The lower half of a 7.4 kg analytical balance's base, 3,000 a year and wiped with ethanol, keeps the weighing cell apart from warm electronics behind y = 89. From the pan's axis at bench level (x, y back, z up, mm), the upper half's 230 x 274 rim meets it at z = 45.5 with M4 screws at (±80, -72) and (±80, 100), M8 x 1 feet with 43 mm wheels stand at (±90, -112), and a fixed foot 3 high at (0, 107). M4 screws hold the cell at (0, 68, 10) and (±9, 80, 10), with 3 mm dowels at (±11.5, 66); M3 screws hold the calibration frame at (±19, -111/-39, 18), main board at (±65, 97/121, 21) and board shield at (±79, 130, 44.1); the 7 N terminal hangs by its dock plate from M4 bushes at (±40, -113, 12) and hooks behind the front wall at x = ±45. Its 3.9 mm cable comes in at x = 58.5, z = 21 and dives under the base. A 16 mm plug in the floor at (0, -32) covers the weigh-below hook, the ports and their shield fill the back wall out to x = ±70.7 from z = 19.2 up, and wires up to 3.4 mm thick in the bundle cross y = 89 at x = -40, 27 and 42.

This half has to hold the cell, boards, feet and terminal in fixed places and stand without rocking. At 3,000 a year I die-cast it in aluminium A380, because one shot forms all the bosses, and mill only seats and bores. Walls are 3 mm, and the sides lean in 7 degrees toward the bench.

The cell rests on three bosses milled at z = 10, since three seats cannot twist it. The dowel bosses stop 0.5 mm lower, so they never touch it; their holes are 2.98 mm, a press fit.

Each screw foot gets 30 - 17 = 13 mm of thread. Three feet cannot rock, but the base could still tip over a rear corner, so two cast cones beside the fixed foot end 2 mm above the bench.

A cast partition, 2 mm thick at the rim, runs round cell and calibration frame, with three notches for wires. Powder coat takes the ethanol; the fits are masked.

The model, in FreeCAD:

```python
"""Lower housing."""

import FreeCAD as App
import Part
from FreeCAD import Vector
from math import cos, radians, sin, sqrt, tan

SIDES = (-1, 1)


def pairs(x, *ys):
    return [(s * x, y) for y in ys for s in SIDES]


WALL, DRAFT, SHUT_OFF, LEAN, STOCK = 3, 2, 3, 7, 0.5
BELLY = 5
BOTTOM = 12
SEAM = 45.5
HALF, WAIST, WAIST_Y, SIDE_L, FRONT, BACK = 115, 109, 12, 218, -124, 150
ARCH_X = 90
ARCH_R = 370
ARCH_TILT = 40
WHEELS = pairs(90, -112)
WHEEL_D = 43
WHEEL_Z = 7
WHEEL_H = 8
STUD_D = 8
LEVEL = 2
RECESS, NUT_TOP = WHEEL_Z + WHEEL_H + LEVEL, 30
REAR_FOOT, TIP_STOPS, FOOT_H = (0, 107), pairs(85, 118), 3
TOWERS, TOWER_SEAT = pairs(80, -72, 100), SEAM - 4
TAPPED, BOSS_TAPPED = 5.5, 10  # thread depths
DOWEL = 3
FIT = 0.02
BULKHEAD_Y, WIRE_NOTCHES, WIRE_Z = 89, {"motor": -40, "cell": 27, "fork": 42}, SEAM - 4
BULKHEAD = [(33.5, FRONT - 10), (33.5, -102), TOWERS[1], (54, -35), (54, BULKHEAD_Y)]
CELL_Z = 10
CELL_SCREWS = [(0, 68), *pairs(9, 80)]
CELL_DOWELS = pairs(11.5, 66)
HOOK_Y = -32
PLUG_D = 16
FRAME_Z = 18
FRAME_SCREWS = pairs(19, -111, -39)
BOARD_Z = 21
BOARD_HALF = 70
SILL_Z = 19
BOARD_SCREWS = pairs(65, 97, 121)
SHIELD_SCREWS = pairs(79, 130)
SHIELD_Z = 44.1
CABLE_X = 58.5
CABLE_Z = 21
BUSH_D = 6
DOCK_STUDS = pairs(40, -113)
LEAD_IN = 2.2
LATCH_X = 45
LATCH_T = 3
LATCH_Z = 27


def posts(points, d, z0, z1, draft=0):
    """Bosses or holes, d across at z0, that widen by their draft toward z1."""
    h = abs(z1 - z0)
    low, high = d / 2, d / 2 + h * tan(radians(draft))
    if z1 < z0:
        low, high = high, low
    feet = [Vector(x, y, min(z0, z1)) for x, y in points]
    if draft:
        return [Part.makeCone(low, high, h, foot) for foot in feet]
    return [Part.makeCylinder(d / 2, h, foot) for foot in feet]


def tapered(plan, z0, z1, draft, inset=0, edge=0):
    """The outline plan(inset) at z0, leaning in by its draft toward z1, where its edge may be rounded."""
    start = plan(inset).translated(Vector(0, 0, z0))
    end = plan(inset + abs(z1 - z0) * tan(radians(draft))).translated(Vector(0, 0, z1))
    body = Part.makeLoft([start, end], True, True)
    if edge:
        body = body.makeFillet(edge, [e for e in body.Edges if abs(e.CenterOfMass.z - z1) < 0.01])
    return body


def inner(points, inset):
    """The corners of a counterclockwise outline, with its sides moved in."""
    points = [Vector(*p) for p in points]
    corners = []
    for i, p in enumerate(points):
        before, after = points[i - 1], points[(i + 1) % len(points)]
        m = Vector(p.y - before.y, before.x - p.x).normalize()
        n = Vector(after.y - p.y, p.x - after.x).normalize()
        corners.append(p - (m + n) * (inset / (1 + m.dot(n))))
    return corners


def straight(p, q, r):
    """A straight side, r outside the line from p to q."""
    out = Vector(q.y - p.y, p.x - q.x).normalize() * r
    return Part.LineSegment(p + out, q + out)


def rounded(centres, sides, r):
    """Joins the sides by arcs about the centres; each side starts at its own centre's arc."""
    edges = []
    for side, following, c in zip(sides, sides[1:] + sides[:1], centres[1:] + centres[:1]):
        start, end = side.EndPoint, following.StartPoint
        middle = c + (start + end - c * 2).normalize() * r
        edges += [side.toShape(), Part.Arc(start, middle, end).toShape()]
    return Part.Wire(edges)


def oblong(w, l, r=0, at=(0, 0)):
    def plan(inset):
        corner = max(r - inset, 1) if r else 0
        x, y = w / 2 - inset - corner, l / 2 - inset - corner
        points = [Vector(at[0] + i * x, at[1] + j * y) for i, j in ((1, -1), (1, 1), (-1, 1), (-1, -1))]
        if not r:
            return Part.makePolygon(points + points[:1])
        sides = [straight(p, q, corner) for p, q in zip(points, points[1:] + points[:1])]
        return rounded(points, sides, corner)
    return plan


def outline(points):
    def plan(inset):
        corners = inner(points, inset)
        return Part.makePolygon(corners + corners[:1])
    return plan


def across(points, half=150):
    """A side view (y, z), drawn out to both sides."""
    corners = [Vector(-half, y, z) for y, z in points]
    return Part.Face(Part.makePolygon(corners + corners[:1])).extrude(Vector(2 * half, 0, 0))


def both(points):
    return points + [(-x, y) for x, y in reversed(points)]


def base_plan(inset):
    fore, aft = (HALF, WAIST_Y - SIDE_L / 2), (HALF, WAIST_Y + SIDE_L / 2)
    sag = HALF - WAIST
    radius = SIDE_L ** 2 / (8 * sag) + sag / 2
    corner = 4
    hub = Vector(WAIST + radius - 0.1, WAIST_Y)

    def waist_end(p, q):
        """Where the line from p to q meets the hollow side."""
        along = (q - p).normalize()
        off = p - hub
        m = off.dot(along)
        return p + along * (-m - sqrt(m * m - off.dot(off) + (radius + inset + corner) ** 2))

    # centres of the corner arcs
    points = both([(100, FRONT), fore, aft, (100, 142), (78, BACK)])
    a, b, c, d, e = inner(points, inset + corner)[:5]
    centres = [a, waist_end(a, b), waist_end(d, c), d, e]
    centres += [Vector(-p.x, p.y) for p in reversed(centres)]

    sides = []
    for i, p in enumerate(centres):
        q = centres[(i + 1) % len(centres)]
        if i in (1, 7):  # the hollow sides
            s = 1 if i == 1 else -1
            middle = Vector(s * (WAIST - 0.1 - inset), WAIST_Y)
            pivot = Vector(s * hub.x, hub.y)
            sides.append(Part.Arc(p + (pivot - p).normalize() * corner, middle, q + (pivot - q).normalize() * corner))
        else:
            sides.append(straight(p, q, corner))
    return rounded(centres, sides, corner)


def lower_body(wall):
    """The lower housing's outside, or what lies a wall inside it."""
    body = tapered(base_plan, SEAM, BOTTOM + wall, LEAN, wall)
    tilt = radians(ARCH_TILT)
    axis = Vector(sin(tilt), 0, cos(tilt))
    centre = Vector(ARCH_X + ARCH_R * cos(tilt), WAIST_Y, BOTTOM - ARCH_R * sin(tilt))
    arch = Part.makeCylinder(ARCH_R + wall, 120, centre - axis * 60, axis)
    body = body.cut([arch, arch.mirror(Vector(0, 0, 0), Vector(1, 0, 0))])
    body = body.fuse(tapered(oblong(134, 206, 30, (0, 17)), BOTTOM + wall, BELLY + wall, 30, 0.6 * wall, 2))
    body = body.removeSplitter()
    body = body.cut(posts(WHEELS, WHEEL_D + 4 + 2 * wall, RECESS + wall, BOTTOM - 1, 5))
    # a ramp leads the terminal's cable under the base
    ramp = tapered(oblong(9, 60, at=(CABLE_X, FRONT + 20)), BOTTOM - 1, SEAM, 3, -wall)
    top = CABLE_Z + 8 + wall * sqrt(1.25)  # height of the slope at the front
    ramp = ramp.common(across([(FRONT - 20, 0), (FRONT + 2 * top, 0), (FRONT - 20, top + 10)]))
    return body.cut(ramp)


def bulkhead(z):
    """Shuts the cell off from the electronics and the room; its halves meet at the seam"""
    wall = tapered(outline(both(BULKHEAD)), SEAM, z, -1.3, -1)
    return wall.cut(tapered(outline(both(BULKHEAD)), SEAM, z, 1.3, 1))


def rim_notches():
    """For the ports, the terminal's latches and the cell's wires"""
    notches = [(0, BACK, 2 * BOARD_HALF + 2, SILL_Z)]
    notches += [(x, BULKHEAD_Y, 4, WIRE_Z) for x in WIRE_NOTCHES.values()]
    notches += [(s * LATCH_X, FRONT, 2 * LATCH_T + 0.5, LATCH_Z - 0.5) for s in SIDES]
    return [tapered(oblong(width, 16, at=(x, y)), z, SEAM + 1, -SHUT_OFF) for x, y, width, z in notches]


def lower_casting():
    housing = lower_body(0).cut(lower_body(WALL))

    # bosses
    bosses = posts(TOWERS, 13, SEAM, BELLY, DRAFT)
    bosses += posts(WHEELS, 15, NUT_TOP, BELLY, DRAFT)
    bosses += [bulkhead(BELLY)]
    bosses += posts(DOCK_STUDS, 11, BOTTOM + BOSS_TAPPED, BELLY, DRAFT)
    bosses += posts(CELL_DOWELS, 7, CELL_Z - STOCK, BELLY, 5)
    bosses += posts(CELL_SCREWS, 11, CELL_Z + STOCK, BELLY, 5)
    for places, z in ((FRAME_SCREWS, FRAME_Z), (BOARD_SCREWS, BOARD_Z), (SHIELD_SCREWS, SHIELD_Z)):
        bosses += posts(places, 6.5, z, BELLY, DRAFT)
    housing = housing.fuse(bosses[0].multiFuse(bosses[1:]).common(lower_body(1)))

    housing = housing.cut(posts(TOWERS, 8.5, TOWER_SEAT, BELLY, DRAFT))
    feet = posts([REAR_FOOT], 12, FOOT_H, BELLY + 1, 15)
    feet += posts(TIP_STOPS, 4, 2, BOTTOM + 1, 10)
    housing = housing.fuse(feet).removeSplitter()
    housing = housing.cut(posts([(0, HOOK_Y)], PLUG_D, BELLY, BELLY + WALL, 3))
    housing = housing.cut(rim_notches())
    ramp = DOCK_STUDS[0][1] - BUSH_D / 2
    lead_in = across([(ramp, BOTTOM), (ramp - 4 * LEAD_IN, BOTTOM + 2 * LEAD_IN), (ramp - 4 * LEAD_IN, BOTTOM)], CABLE_X)
    return housing.cut(lead_in)  # leads the dock plate in


housing = lower_casting()
for drills in (
    posts(CELL_SCREWS, 12, CELL_Z, CELL_Z + 1),
    posts(CELL_DOWELS, DOWEL - FIT, 0, SEAM),
    posts(CELL_SCREWS + TOWERS, 4.5, 0, SEAM),
    posts(DOCK_STUDS, 4, 0, BOTTOM + BOSS_TAPPED),
    posts(WHEELS, STUD_D, RECESS, NUT_TOP),
    posts(FRAME_SCREWS, 3, FRAME_Z, BOTTOM - 1),
    posts(BOARD_SCREWS, 3, BOARD_Z, BOARD_Z - TAPPED),
    posts(SHIELD_SCREWS, 3, SHIELD_Z, SHIELD_Z - TAPPED - 1),
):
    housing = housing.cut(drills)

result = housing.removeSplitter()
Part.show(result)
```
